- Carries a three-part graphite susceptor, with quartz crucible and molten silicon, on top of a turning rod in a crystal furnace.
- Datum: the rod's flat shoulder, 130 mm across. A cone stands on it, 90 mm tapering to 84 over 30 mm.
- Susceptor segments: flat underside at 60 mm up to diameter 500; a cone from there to diameter 810 at 130 mm; straight up to 163 mm, where they widen to 869.
- On cooling, each segment must be free to move 2 mm outward. None may spread by more than 3 mm.
- Load: 450 kg melt + 54 kg crucible + about 120 kg susceptor = 624 kg, or 6.1 kN, at up to 20 rpm.
- Room: heater bore 940 mm. At the lowest position, bolt heads reach 4 mm above the datum at radii 252 to 308, and 18 mm at radii 402 to 458.
- Thin argon with silicon monoxide, up to 1,450 °C.
- 30 a year.

The tray has to hold 6.1 kN at 1,450 °C, where steel has no strength left, so it is graphite, turned dry from a disc.

The segments stand only on a cone that rises 70 mm between diameters 500 and 810. The floor inside it lies 1 mm lower than their undersides, and the rim ends 3 mm under their step. Carrying them so far out matters: the melt's weight acts further in, and tips their tops together against the melt's pressure. On cooling they can ride outward on the cone. The rim's bore of 816 mm stops them after 3 mm.

The underside is conical too. A flat one, level with the rod's shoulder, would strike the heater's bolts at the bottom of the stroke.

In the middle, a tapered socket 32 mm deep centres the tray on the rod's cone with 0.05 mm play. The weight goes to the rod's shoulder, together with the tray's own 48 kg: 6,600 N / 6,900 mm² = 1.0 MPa.

The part in build123d (millimetres):

```python
"""Crucible tray. A dish that carries the segments out to their corners, so that the melt's weight keeps them shut against its pressure."""

from build123d import *

CRUCIBLE_D = 813
CRUCIBLE_PLAY = 3  # all round in the susceptor: arc-fused quartz is no truer
SUSCEPTOR_R = CRUCIBLE_D / 2 + CRUCIBLE_PLAY + 25
SUSCEPTOR_SEAT, TRAY_RIM, TRAY_DEPTH = [(250, -40), (405, 30)], 60, 100  # the cone on which it stands, and the tray's top and foot, from the crucible's floor


def outline(points, plane=Plane.XY, r=0):
    """A closed sketch; a third number at a corner is its radius."""
    with BuildSketch(plane) as sketch:
        with BuildLine():
            Polyline(*[point[:2] for point in points], close=True)
        make_face()
        for u, v, *own in points:
            if radius := (own[0] if own else r):
                fillet(sketch.vertices().sort_by_distance((u, v, 0))[0], radius)
    return sketch.sketch


def turned(profile, mode=Mode.ADD):
    revolve(outline(profile, Plane.XZ), Axis.Z, mode=mode)


(r0, z0), (r1, z1) = ((r, z + TRAY_DEPTH) for r, z in SUSCEPTOR_SEAT)
rim, top = r1 + CRUCIBLE_PLAY, TRAY_DEPTH + TRAY_RIM
with BuildPart() as p:
    turned([(45.05, 0), (130, 0), (r0, 20), (SUSCEPTOR_R, z1 - 25), (SUSCEPTOR_R, top), (rim, top), (rim, z1 + CRUCIBLE_PLAY * (z1 - z0) / (r1 - r0)),
            (r0, z0), (r0, z0 - 1), (0, z0 - 1), (0, 32), (41.85, 32)])

result = p.part
```
